Design the base of a cube-shaped classroom robot; it carries drives, board and cover. Datum: floor under the middle; x left, y rearward, z up, mm.

Outline 85 square, corners R12, underside z 9. Cover: wall 2 mm, from z 27.8 (front dips 2.8), rebated inside to 1 mm, 2.15 high; side slots 3.6 wide at y 0, lower edge z 43.4; rear ST2.2 screws x ±21, z 33.5.

Board: 78 square, corners R9, 1.6 thick, underside z 15.4, notched for the gearmotors (x past ±14, y 9.5 to 25.5), at y 0 (4.6 wide, x past ±36.15) and at x ±21 (5.7 wide, y past 33.1); ST2.2 screws (±28, ±32), (±22, −9), (±22, 3). Under it: caster Ø15.6 and switches x ±15.5, all y −29.3; line sensors 5.8×10.2 at (±7.1, −17.4); reset (0, 20.3). On it: USB-B, 12 wide, right, y −19.5; micro-USB, left, y −20.7; lamps, left, y −11.4, −6.3.

Gearmotors: 12 wide, 10 high, axis y 17.5, z 17, outer ends x ±43; brackets' M2 screws x ±30, y 8.4, 26.6, in ears Ø7; their locating holes Ø1.9, x ±25.6, same y.

Press load 60 N. Yearly 20,000.

An open box with openings in its floor and sides, needed 20,000 times a year, is an injection moulding. I use ABS because it is tough and lets the hooks flex.

The wall is 2.3 mm, with 0.6 degrees of draft inside and out. A tongue 2 mm high enters the cover's rebate with 0.15 mm of play. Two hooks rise into the side slots, with 0.2 mm under each barb, and two posts take the rear screws.

Eight bosses, 4.6 mm across with 1.7 mm pilot holes, hold the board. Fully round, the two at (±28, 32) would overlap the motor brackets' ears by 0.08 mm: the axes are 5.76 mm apart, and the radii with draft make 5.84 mm. So each of these two has a drafted flat 2 mm from its axis, facing the bracket's screw, which leaves 0.2 mm clear. The USB-B notch is open at the top, and grooves in the left wall clear the micro-USB socket and lamps, so the whole board drops straight in.

Ribs 1.2 mm thick carry each motor at z 12, and the side walls are cut out for the gearboxes. One window in the floor serves caster, switches and line sensors. The side openings, the barbs and the rear pilot holes need slides in the mould.

The model, in FreeCAD:

```python
"""Tray."""

import math
import FreeCAD as App
import Part
from FreeCAD import Vector

SIDES = (1, -1)
DRAFT = 0.6
SLOPE = math.tan(math.radians(DRAFT))
CUBE = 85
HALF = CUBE / 2
CORNER_R = 12
BOTTOM_R = 9
BOTTOM_Z = 9
SEAM_Z = 27.8
WAVE_END = 24  # across the front the seam waves in tangent arcs, alike on both sides of the middle
WAVE_DIP = (15.6, 2.8)  # x, depth
WAVE_DIP_R = 7
WAVE_MIDDLE = 1.5  # depth
SHELL_WALL = 2  # at the rim; the core's draft thickens it toward the roof
TRAY_WALL = 2.3
FLOOR_Z = BOTTOM_Z + TRAY_WALL
SKIRT = 1  # the shell's rim outside the tray's tongue
TONGUE_H = 2
TONGUE_PLAY = 0.15
HOOK_FACE = HALF - TRAY_WALL + 0.05
HOOK_W = 3.6
HOOK_T = 3.3
HOOK_BARB = 0.95
HOOK_Z = 43.6
HOOK_HEAD = 3.2
CASE_SCREW_X = 21
CASE_SCREW_Z = 33.5
CASE_FACE = HALF - SHELL_WALL - 0.08
CASE_POST = (4.7, 6.5, 3.5)  # width at the root, depth, height over the screw
AXLE_Y = 17.5
WHEEL_D = 34
AXLE_Z = WHEEL_D / 2
MOTOR_X = 43  # gearbox face
MOTOR_H = 10
GEARBOX_L = 9
MOTOR_SEAT_Z = AXLE_Z - MOTOR_H / 2
MOTOR_WINDOW = (12.4, 11.3)
MOTOR_SCREW_X = 30
MOTOR_SCREWS_APART = 18.2
M2_CLEAR = 2.3
BRACKET_PEG = (1.8, 2.6, 4.4)  # the tray's pegs: diameter, height, distance inward from the screws
CASTER_Y = -29.3
FLOOR_WINDOW = (36.4, 9.8)
CASTER_RELIEF_D = 16.6
LINE_SENSOR_X = 7.1
LINE_SLOT_W = 6.3
LINE_SLOT_END = -12
LINE_TONGUE_Y = -20.9
RESET_Y = 20.3
RESET_HOLE_D = 4.2
SPRUE_D = 2.2
USB_B_Y = -19.5
USB_B = (16.3, 12, 10.4)  # USB type B receptacle: length, width, height
USB_B_LIFT = 0.3
MICRO_Y = -20.7
MICRO_X = 40.9  # mouth
MICRO_WINDOW = (10, 4.4)
MICRO_WINDOW_Z = 17.9
LAMP_YS = (-11.4, -6.3)
LAMP_HOLE_D = 3
LAMP = (2.9, 3.8, 5.2)  # 3 mm lamp: body, flange, length
PILOT_D = 1.7
BOSS_D = 4.6
BOSS_FLAT = 2  # from the axes of the two rear bosses, to clear the motor brackets' ears
BOSS_FLOOR = 1.3
BOARD_T = 1.6
MAIN_Z = 15.4  # underside
MAIN_TOP = MAIN_Z + BOARD_T
MAIN_SCREWS = [(sx * 28, sy * 32) for sx in SIDES for sy in SIDES]
CELL_Y = -3  # middle of the four inner board screws, which also hold the battery holder's feet
HOLDER_FEET = (44, 12)  # apart in x and y
HOLDER_SCREWS = [(sx * HOLDER_FEET[0] / 2, CELL_Y + sy * HOLDER_FEET[1] / 2) for sx in SIDES for sy in SIDES]

ORIGIN = Vector(0, 0, 0)
X_AXIS = Vector(1, 0, 0)
Z_AXIS = Vector(0, 0, 1)


def outline(inset, z):
    """The cube's rounded outline, less inset, at height z."""
    c = HALF - CORNER_R
    arcs = [Part.makeCircle(CORNER_R - inset, Vector(x, y, z), Z_AXIS, 90 * i, 90 * i + 90)
            for i, (x, y) in enumerate(((c, c), (-c, c), (-c, -c), (c, -c)))]
    edges = []
    for arc, following in zip(arcs, arcs[1:] + arcs[:1]):
        edges += [arc, Part.makeLine(arc.Vertexes[-1].Point, following.Vertexes[0].Point)]
    return Part.Wire(edges)


def rounded_cup(inset, rim_z, end_z, radius):
    """The cube, less inset at the seam, from rim_z down to an end at end_z whose edge had that radius."""
    cup = Part.makeLoft([outline(inset + (SEAM_Z - z) * SLOPE, z) for z in (end_z, rim_z)], True, True)
    return cup.makeFillet(radius - inset, [e for e in cup.Edges if abs(e.CenterOfMass.z - end_z) < 0.01])


def under_seam(lift=0, reach=70):
    """All that lies under the seam, which waves across the front."""
    y, z = 6 - HALF, SEAM_Z + lift
    dip = Vector(WAVE_DIP[0], y, z - WAVE_DIP[1])
    crests = (Vector(0, y, z - WAVE_MIDDLE), Vector(WAVE_END, y, z))
    edges = []
    for crest in crests:
        rise = crest - dip
        turn = dip + rise * (2 * WAVE_DIP_R * rise.z / rise.Length**2)  # where the dip's arc runs into the crest's
        for start, r in ((dip, WAVE_DIP_R), (crest, WAVE_DIP_R - rise.Length**2 / (2 * rise.z))):
            centre = start + Vector(0, 0, r)
            toward = (start - centre) + (turn - centre)
            middle = centre + toward * (abs(r) / toward.Length)
            edges.append(Part.Arc(*sorted((start, middle, turn), key=lambda p: p.x)).toShape())
    edges.sort(key=lambda e: e.CenterOfMass.x)
    edges += Part.makePolygon([crests[1], Vector(WAVE_END, y, z + 1), Vector(0, y, z + 1), crests[0]]).Edges
    half = Part.Face(Part.Wire(edges)).extrude(Vector(0, -reach, 0))
    wave = half.fuse(half.mirror(ORIGIN, X_AXIS)).removeSplitter()
    return Part.makeBox(2 * reach, 2 * reach, reach, Vector(-reach, -reach, z - reach)).cut(wave)


def rim_step(inset, height):
    """What lies inside the rim by inset, up to height over the seam."""
    step = Part.Face(outline(inset, SEAM_Z - 5)).extrude(Vector(0, 0, 10))
    return step.common(under_seam(height))


def box(width, length, height, x, y, z):
    """A block that stands at z, centred on x and y."""
    return Part.makeBox(width, length, height, Vector(x - width / 2, y - length / 2, z))


def slab(width, length, z0, z1):
    """A drafted block, width by length at z0, that narrows toward z1."""
    wires = []
    for z in (z0, z1):
        x = width / 2 - abs(z - z0) * SLOPE
        y = length / 2 - abs(z - z0) * SLOPE
        wires.append(Part.makePolygon([Vector(-x, -y, z), Vector(x, -y, z), Vector(x, y, z), Vector(-x, y, z),
                                       Vector(-x, -y, z)]))
    return Part.makeLoft(wires, True, True)


def web(profile, width):
    """A rib or arm of that outline in y and z, drafted in its width."""
    heights = [z for _, z in profile]
    points = [Vector(-width, y, z) for y, z in profile]
    rib = Part.Face(Part.makePolygon(points + points[:1])).extrude(Vector(2 * width, 0, 0))
    return rib.common(slab(width, 2 * CUBE, min(heights) - 0.1, max(heights) + 0.1))


def pilot_hole(depth, d=PILOT_D):
    """A cored hole for a tapping screw, with its lead-in, from z = 0 down."""
    lean = depth * SLOPE / 2
    hole = Part.makeCone(d / 2 - lean, d / 2 + lean, depth, Vector(0, 0, -depth))
    return hole.fuse(Part.makeCone(d / 2, d / 2 + 0.3 + lean, 0.3 + lean, Vector(0, 0, -0.3 - lean)))


def tray_room():
    return rounded_cup(TRAY_WALL, SEAM_Z + 6, FLOOR_Z, BOTTOM_R)


MOTOR_SCREWS = [(sx * MOTOR_SCREW_X, AXLE_Y + sy * MOTOR_SCREWS_APART / 2) for sx in SIDES for sy in SIDES]
BRACKET_PEGS = [(x - math.copysign(BRACKET_PEG[2], x), y) for x, y in MOTOR_SCREWS]
LAMP_Z = MAIN_TOP + LAMP[1] / 2


def boss_cuts():
    # each rear boss is cut on the side that faces the bracket's rear screw
    cuts = []
    for (x, y), (ear_x, ear_y) in zip(MAIN_SCREWS[::2], MOTOR_SCREWS[::2]):
        cut = slab(2, BOSS_D, MAIN_Z + 0.1, FLOOR_Z).translated(Vector(BOSS_FLAT + 1, 0, 0))
        cut = cut.rotated(ORIGIN, Z_AXIS, math.degrees(math.atan2(ear_y - y, ear_x - x)))
        cuts.append(cut.translated(Vector(x, y, 0)))
    return cuts


def wall_channels():
    """The grooves in the tray's wall down which the charging socket and the lamps pass."""
    channels = []
    for y, width in ((MICRO_Y, MICRO_WINDOW[0] - 0.6), (sum(LAMP_YS) / 2, LAMP_YS[1] - LAMP_YS[0] + LAMP[1] + 0.6)):
        channels.append(slab(4, width, SEAM_Z + 4, MAIN_TOP - 0.2).translated(Vector(MICRO_X - 1.5, y, 0)))
        channels.append(box(6, width + 0.4, 4, MICRO_X - 1.5, y, SEAM_Z))  # the tongue is left out over them
    return channels


back, tip, rim = HOOK_FACE - HOOK_T, HOOK_Z + HOOK_HEAD, SEAM_Z + TONGUE_H
heel = ((HALF - 3.5, FLOOR_Z + 1.2), (HALF - 1.6, BOTTOM_Z + 7), (HALF - 1.6, rim))  # inside the tray's round edge and wall
hook = ((back - (tip - FLOOR_Z) * SLOPE, FLOOR_Z), *heel, (HOOK_FACE, rim), (HOOK_FACE, HOOK_Z),
        (HOOK_FACE + HOOK_BARB, HOOK_Z), (HOOK_FACE + HOOK_BARB, HOOK_Z + 0.6), (HOOK_FACE - 0.3, tip), (back, tip))
post_w, post_l, over = CASE_POST
inner, top = CASE_FACE - post_l, CASE_SCREW_Z + over
post = ((inner - (top - FLOOR_Z) * SLOPE, FLOOR_Z - 0.5), (inner + 1.5, FLOOR_Z - 0.5), *heel, (CASE_FACE, rim),
        (CASE_FACE, top - 1), (CASE_FACE - 1, top), (inner, top))
peg_d, peg_h, _ = BRACKET_PEG

tray = rounded_cup(0, SEAM_Z + 1, BOTTOM_Z, BOTTOM_R).common(under_seam())
tray = tray.fuse(rim_step(SKIRT + TONGUE_PLAY, TONGUE_H)).removeSplitter()
tray = tray.cut(tray_room())

# snap hooks, and posts for the case screws
arms = [web(hook, HOOK_W).rotated(ORIGIN, Z_AXIS, -s * 90) for s in SIDES]
arms += [web(post, post_w).translated(Vector(s * CASE_SCREW_X, 0, 0)) for s in SIDES]
tray = tray.multiFuse(arms).removeSplitter()
case_hole = pilot_hole(post_l + 0.2).rotated(ORIGIN, X_AXIS, -90)
tray = tray.cut([case_hole.translated(Vector(s * CASE_SCREW_X, CASE_FACE, CASE_SCREW_Z)) for s in SIDES])

# pegs for the motor brackets
pegs = []
for x, y in BRACKET_PEGS:
    pegs.append(Part.makeCylinder(peg_d / 2, peg_h - 0.3, Vector(x, y, FLOOR_Z)))
    pegs.append(Part.makeCone(peg_d / 2, peg_d / 2 - 0.3, 0.3, Vector(x, y, FLOOR_Z + peg_h - 0.3)))
tray = tray.multiFuse(pegs).removeSplitter()

# bosses for the main board
boss_h = MAIN_Z - FLOOR_Z + 0.2
bosses = [Part.makeCone(BOSS_D / 2 + boss_h * SLOPE, BOSS_D / 2, boss_h, Vector(x, y, MAIN_Z - boss_h))
          for x, y in MAIN_SCREWS + HOLDER_SCREWS]
tray = tray.multiFuse(bosses).removeSplitter()
tray = tray.cut(boss_cuts())
board_hole = pilot_hole(MAIN_Z - BOTTOM_Z - BOSS_FLOOR)
tray = tray.cut([board_hole.translated(Vector(x, y, MAIN_Z)) for x, y in MAIN_SCREWS + HOLDER_SCREWS])

# ribs under the motors
ribs = [box(17, 1.2, MOTOR_SEAT_Z - FLOOR_Z, s * (MOTOR_X - GEARBOX_L - 6), AXLE_Y + side * 2.2, FLOOR_Z)
        for s in SIDES for side in SIDES]
tray = tray.multiFuse(ribs).removeSplitter()

# the floor's openings: caster and switches, line sensors, reset button, motor screws
tongue_l, slot_l = LINE_TONGUE_Y - CASTER_Y, LINE_SLOT_END - CASTER_Y
opening = box(*FLOOR_WINDOW, 5, 0, CASTER_Y, BOTTOM_Z).multiFuse(
    [Part.makeCylinder(CASTER_RELIEF_D / 2, 5, Vector(0, CASTER_Y, BOTTOM_Z)),
     box(2 * LINE_SENSOR_X, tongue_l, 5, 0, CASTER_Y + tongue_l / 2, BOTTOM_Z)]
    + [box(LINE_SLOT_W, slot_l, 5, s * LINE_SENSOR_X, CASTER_Y + slot_l / 2, BOTTOM_Z) for s in SIDES]).removeSplitter()
# the upright edges at the window's corners and where the slots leave it
corners = [e for e in opening.Edges
           if abs(e.CenterOfMass.z - BOTTOM_Z - 2.5) < 0.01
           and abs(abs(e.CenterOfMass.y - CASTER_Y) - FLOOR_WINDOW[1] / 2) < 0.01
           and abs(e.CenterOfMass.x) > LINE_SENSOR_X]
openings = [opening.makeFillet(1.2, corners), Part.makeCylinder(RESET_HOLE_D / 2, 5, Vector(0, RESET_Y, BOTTOM_Z))]
openings += [Part.makeCylinder(M2_CLEAR / 2, 5, Vector(x, y, BOTTOM_Z)) for x, y in MOTOR_SCREWS]
tray = tray.cut(openings)

# the ring round the sprue's scar
ring = Part.makeCylinder(SPRUE_D / 2 + 0.5, 0.2, Vector(0, 0, BOTTOM_Z))
tray = tray.cut(ring.cut(Part.makeCylinder(SPRUE_D / 2, 0.2, Vector(0, 0, BOTTOM_Z))))

# gearbox windows
tray = tray.cut([box(12, *MOTOR_WINDOW, s * (HALF - 2), AXLE_Y, MOTOR_SEAT_Z) for s in SIDES])

# right side: the notch of the USB-B socket
tray = tray.cut(box(8, USB_B[1] + 0.4, 20, -HALF, USB_B_Y, MAIN_TOP + USB_B_LIFT - 0.2))

# left side: the charging socket's window and the two lamp holes
windows = [box(4, *MICRO_WINDOW, HALF - 2, MICRO_Y, MICRO_WINDOW_Z - MICRO_WINDOW[1] / 2)]
windows += [Part.makeCylinder(LAMP_HOLE_D / 2, 4, Vector(HALF - 4, y, LAMP_Z), X_AXIS) for y in LAMP_YS]
tray = tray.cut(windows)
for channel in wall_channels():
    tray = tray.cut(channel)

result = tray.removeSplitter()
Part.show(result)
```
